We need the insulating base of a 100 A, 400 V plug-in fuse, 100,000 a year. Datum: middle of the panel face, X along the fuse, Z up.

- **Panel:** earthed; two M6 screws at X ±12.5, heads up to 12 mm across.
- **Contacts:** copper tails 20 mm wide lie at Z 22, running outward from X ±33. Each is tapped M4 at X ±36.5 for a screw from below (head 8 mm, washer 9 mm). Pegs 4 mm across, square on the outer half and 1.1 mm long, point down at X ±37.5, Y ±6.2. Two legs rise at X ±29 to ±31, 5 mm apart; the slit between them ends in a half round at X ±32.8.
- **Terminal bolts:** heads under the tails, from X ±43.5 outward. A second spanner holds the head while the nut is tightened.
- **Fuse blades:** must stop at Z 35 between the legs; 125 N push each.

Each terminal is tightened to 10 N m. Live metal needs 5.5 mm clearance and 6.3 mm creepage to the panel. Terminals run hot. Width up to 29 mm.

Hot terminals and steady clamping rule out a plastic that softens, so I compression-mould BMC. The walls have at least 1° of draft and nothing is undercut.

The seats stand at Z 22 and the deck between them at 12.5. The panel screws sink into 13 mm counterbores over a 4.5 mm floor. Under each seat a 10.5 mm well, open to the end, leaves a 4 mm lip for the contact screw. With its washer the screw head ends at Z 13.9, well over the 5.5 mm asked.

Posts 4.5 mm wide at the root rise between the legs to Z 35 and stop the blades. Square outer corners, at X 31.4, would just touch the round end of the slit, so the posts' upright edges have a 0.5 mm radius, which clears it by 0.15 mm. Pockets 4.2 mm across and 1.4 mm deep take the pegs with 0.1 mm of play a side, and their square outer sides give a flat face to whichever peg the torque pushes outward. They only steady the tail: the full 10 N m over their 12.4 mm pitch would load each peg with 806 N, about 180 MPa on its 4 x 1.1 mm side, which leaves BMC no margin. The second spanner on the bolt head must take it. The lip ends at X 43.25, 0.25 mm short of the bolt head. A gusset braces each seat block from the deck.

CAD program (build123d, mm):

```python
"""Base. Origin: middle of the face on the panel."""

from math import radians, tan
from build123d import *

BASE_L, BASE_W, FOOT_L, SEAT_GAP, LIP_L = 86.5, 21.5, 61, 55, 4
DECK_Z, LIP_Z, SEAT_Z = 12.5, 18, 22
DRAFT, EDGE_R = 1, 0.5
FIX_PITCH, FIX_D, FIX_BORE_D, FIX_FLOOR = 25, 6.5, 13, 4.5  # NH00 base fixing holes
RIB_H, RIB_W = 6, 5.5
REST_X, REST_L, REST_W = 29.5, 3.8, 4.5  # the blade lands on a rest between the contact's legs
REST_R = 0.5  # clears the round end of the contact's slit
POCKET_D, POCKET_H = 4.2, 1.4  # for the contact's pegs
SCREW_X = 36.5
SCREW_HOLE = 4.5
WELL_W = 10.5  # keeps the live screw head away from the panel
DIMPLE_X = 37.5
DIMPLE_PITCH = 12.4
BLADE_Z = 35
ENDS = [Rot(0, 0, 180), Rot(0, 0, 0)]
ON_PLANE = (Align.CENTER, Align.CENTER, Align.MIN)


def dimple_pegs(diameter):
    """The outline of the contact's two pegs at +x. Their outer side is square"""
    with BuildSketch() as pegs:
        with Locations((DIMPLE_X, 0)), GridLocations(0, DIMPLE_PITCH, 1, 2):
            Circle(diameter / 2)
            Rectangle(diameter / 2, diameter, align=(Align.MIN, Align.CENTER))
    return pegs.sketch


slope = tan(radians(DRAFT))
with BuildPart() as base:
    with BuildSketch(Plane.XZ):
        Polygon((0, 0), (FOOT_L / 2, 0), (BASE_L / 2 - LIP_L, LIP_Z), (BASE_L / 2, LIP_Z), (BASE_L / 2, SEAT_Z),
                (SEAT_GAP / 2, SEAT_Z), (SEAT_GAP / 2 - slope * (SEAT_Z - DECK_Z), DECK_Z), (0, DECK_Z), align=None)
        mirror(about=Plane.YZ)
    extrude(amount=BASE_W / 2, both=True)
    draft(base.faces().filter_by(Axis.Y) + base.faces().filter_by(Axis.X), Plane.XY.offset(SEAT_Z), -DRAFT)
    fillet(base.edges().filter_by(Axis.Y).filter_by_position(Axis.Z, 0, DECK_Z), EDGE_R)
    with BuildSketch(Plane.XZ):  # gussets
        Polygon((SEAT_GAP / 2 - RIB_H, DECK_Z), (SEAT_GAP / 2, DECK_Z), (SEAT_GAP / 2, DECK_Z + RIB_H), align=None)
        mirror(about=Plane.YZ)
    extrude(amount=RIB_W / 2, both=True)
    draft(base.faces().filter_by(Axis.Y), Plane.XY.offset(DECK_Z), DRAFT)
    with BuildSketch(Plane.XY.offset(SEAT_Z)):  # rests
        with GridLocations(2 * REST_X, 0, 2, 1):
            Rectangle(REST_L, REST_W)
    extrude(amount=BLADE_Z - SEAT_Z, taper=DRAFT)
    fillet(base.edges().group_by(Axis.Z)[-2], REST_R)  # the rests' upright edges
    with BuildSketch(Plane.XY.offset(SEAT_Z)), Locations(ENDS):  # pockets
        add(dimple_pegs(POCKET_D))
    extrude(amount=-POCKET_H, taper=DRAFT, mode=Mode.SUBTRACT)
    with BuildSketch():  # screw wells, open to the ends
        with GridLocations(2 * SCREW_X + WELL_W, 0, 2, 1):
            SlotCenterToCenter(WELL_W, WELL_W)
    extrude(amount=LIP_Z, taper=DRAFT, mode=Mode.SUBTRACT)
    for pitch, diameter, low, high in ((FIX_PITCH, FIX_D, 0, FIX_FLOOR), (FIX_PITCH, FIX_BORE_D, FIX_FLOOR, DECK_Z),
                                       (2 * SCREW_X, SCREW_HOLE, LIP_Z, SEAT_Z)):
        with Locations((0, 0, low)), GridLocations(pitch, 0, 2, 1):  # cored holes
            Cone(diameter / 2, diameter / 2 + slope * (high - low), high - low, align=ON_PLANE, mode=Mode.SUBTRACT)

result = base.part
```
